This cover closes the outer end of a robot's drive sprocket and keeps mud and stones away from the shaft's end screw. It turns with the sprocket, at up to 167 rpm.

Datum is the outer face of the sprocket's plastic side disc, on the shaft's axis. The disc has a 60 mm bore; the shaft's end and its washer stay 4.5 mm below the face. Three screw recesses at radius 36 should be covered too. The cover is held by six 3 × 10 mm thread-forming screws at radius 44, in holes 8.5 mm deep.

The rubber track runs round the disc at radius 53.8 and reaches 7 mm out past the face, so the cover must not touch it. The fender's skirt is 21 mm from the face, and the rubber trim on its edge, which passes in front of the cover, 19 mm. It sees sun, water, knocks and −10 to 40 °C. 600 a year.

Sunlight and knocks point to ASA, and a domed shell suits a simple two-plate injection mould.

The outside radius is 52 mm. That covers the screw circle and still leaves 1.8 mm to the track, which overlaps the cover's edge. The dome rises 14 mm, 7 short of the skirt and 5 short of its trim, and sheds mud better than a flat lid. Its wall is 2.5 mm thick, and it is hollow behind.

Each screw sits in a pocket with a 3 mm floor, so its head is sunk below the dome and 7 mm of thread reaches into the disc's 8.5 mm hole. The pockets are open at the rim, where dirt can fall out, and their sides widen outwards for release from the mould. Shallow fields, 0.9 mm deep, and spokes, 0.5 mm deep, pattern the face.

CAD program (CadQuery, mm):

```python
"""Sprocket cap."""

import cadquery as cq

SPROCKET_CAP = dict(r=52, crown=26, screw_r=44)
CAP_H, CAP_WALL, CAP_FLOOR, CAP_SCREWS = 14, 2.5, 3, 6
CAP_FIELD, CAP_SPOKE = 0.9, 0.5  # depths of the fields between the screws and of the spokes that lead to them


def cap_dome(r, crown, less):
    """The dome of a wheel cap, so much under its outside."""
    edge, top = (r - less - 0.07, CAP_FLOOR + 0.5 - less / 2), (crown - less / 4, CAP_H - less)
    return (
        cq.Workplane("XZ")
        .moveTo(*edge)
        .radiusArc(top, -1.9 * (r - crown))
        .lineTo(0, CAP_H - less)
        .lineTo(0, 0)
        .lineTo(r - less, 0)
        .close()
        .revolve(360, (0, 0, 0), (0, 1, 0))
    )


def cap_wedges(start, end, narrow, wide, floor, turn=0):
    """Six drafted wedges between two radii, from a floor up through the dome."""
    outlines = [
        cq.Wire.makePolygon(
            [
                cq.Vector(start - grow, -narrow - grow, z),
                cq.Vector(end + grow, -wide - grow, z),
                cq.Vector(end + grow, wide + grow, z),
                cq.Vector(start - grow, narrow + grow, z),
            ],
            close=True,
        )
        for z, grow in ((floor, 0), (CAP_H + 1, 0.7))
    ]
    wedge = cq.Solid.makeLoft(outlines, True)
    wedges = [
        wedge.rotate(cq.Vector(0, 0, 0), cq.Vector(0, 0, 1), turn + 360 / CAP_SCREWS * k)
        for k in range(CAP_SCREWS)
    ]
    return cq.Workplane(obj=cq.Compound.makeCompound(wedges))


def cap_outside(r, crown, screw_r):
    # shallow fields between the screws
    panels = cap_wedges(crown + 5, r - 4, r / 9, r / 6, CAP_FLOOR, 30).cut(cap_dome(r, crown, CAP_FIELD))
    # sunk spokes, from the crown out to the screws' pockets
    spokes = cap_wedges(crown - 1, screw_r, crown / 5, 4.6, CAP_FLOOR).cut(cap_dome(r, crown, CAP_SPOKE))
    screws = cq.Workplane("XY").polarArray(screw_r, 0, 360, CAP_SCREWS).circle(1.7).extrude(CAP_H)
    return (
        cap_dome(r, crown, 0)
        .cut(cap_wedges(screw_r - 6, r + 2, 2.8, 8, CAP_FLOOR))
        .cut(panels)
        .cut(spokes)
        .cut(screws)
    )


def cap_room(r, crown, screw_r):
    return cap_dome(r, crown, CAP_WALL).cut(cap_wedges(screw_r - 8, r + 2, 4.2, 10, -1))


sizes = SPROCKET_CAP

result = cap_outside(**sizes).cut(cap_room(**sizes))
```
